Design the seat for a 150 mm survey antenna at the tail of an outdoor robot. Everything is measured from the antenna's axis, x forward, y left.

Above: the antenna's foot, 42 mm across, with a 5/8-11 UNC thread 15 mm deep. A bolt 16 mm long under its head comes up from below. The cable plug, 12 mm in diameter, hangs 6 mm below the foot at x -7, y -39.4, and must stay free.

Below: an aluminium block from x -46 to 44 and y -32 to 32, open in the middle, with M4 threads at x -40 and 20, y ±26.

The antenna weighs 360 g and must sit flat and firm, in rain and on rough roads. 200 a year.

The seat bridges an open block and carries 360 g, so a flat plate is enough. Bolt and thread set its thickness: through 3 mm, the 16 mm bolt reaches 13 mm into a thread 15 mm deep, which is a good grip without touching the bottom.

It is laser-cut from 5052 aluminium and powder-coated black. There are no bends. The 16.3 mm hole clears the 15.9 mm bolt, and four 4.5 mm holes match the block's threads.

The plate is as wide as the block, 64 mm. Its edge at y -32 then passes the cable plug with 1.4 mm to spare, so the plug can hang beside it. Behind the block it narrows to a tail that ends at x -80, 5 mm beyond the antenna's rim, with a 21 x 26 mm window in it.

The part in build123d (millimetres):

```python
"""Antenna plate."""

from build123d import *

SIDES = (1, -1)  # left, right
CLEAR = {3: 3.4, 4: 4.5, 5: 5.5, 6: 6.6, 8: 9}
HEAD_X = (-46, 44)
HEAD_W = 64
HEAD_PLATE_T, HEAD_PLATE_TAIL, HEAD_PLATE_WINDOW, HEAD_PLATE_SCREW_X, HEAD_PLATE_SCREW_Y = 3, (-80, 18), ((-73, -52), (-13, 13)), (-40, 20), 26
SURVEY_HOLE = 16.3  # 5/8-11 UNC survey mount


def mirrored(half):
    """The corners of a shape that is symmetric about its first axis."""
    return [*half, *[(p[0], -p[1], *p[2:]) for p in reversed(half) if p[1]]]


def outline(corners):
    """A polygon; a corner's third number rounds it."""
    if sum(a[0] * b[1] - b[0] * a[1] for a, b in zip(corners, [*corners[1:], corners[0]])) < 0:
        corners = corners[::-1]
    with BuildSketch() as sketch:
        Polygon(*[p[:2] for p in corners], align=None)
        for x, y, radius in (p for p in corners if len(p) > 2):
            fillet(sketch.vertices().sort_by_distance((x, y, 0))[0], radius)
    return sketch.sketch


def oblong(x, y, radius=0):
    """The corners of a rectangle between two x and two y."""
    return [(a, b, radius) if radius else (a, b) for a, b in ((x[0], y[0]), (x[1], y[0]), (x[1], y[1]), (x[0], y[1]))]


def slab(plane, corners, thickness, mode=Mode.ADD):
    extrude(plane * outline(corners), amount=thickness, dir=plane.z_dir, mode=mode)


def pierce(spots, diameter, reach=14):
    with Locations(*spots):
        Cylinder(diameter / 2, 2 * reach, mode=Mode.SUBTRACT)


HEAD_PLATE_SCREWS = [(x, s * HEAD_PLATE_SCREW_Y) for s in SIDES for x in HEAD_PLATE_SCREW_X]

with BuildPart() as plate:
    slab(Plane.XY, mirrored([(*HEAD_PLATE_TAIL, 6), *[(x, HEAD_W / 2, 4) for x in HEAD_X]]), HEAD_PLATE_T)
    slab(Plane.XY, oblong(*HEAD_PLATE_WINDOW, 4), HEAD_PLATE_T, Mode.SUBTRACT)
    pierce([Location()], SURVEY_HOLE)
    pierce([Pos(x, y) for x, y in HEAD_PLATE_SCREWS], CLEAR[4])

result = plate.part
```
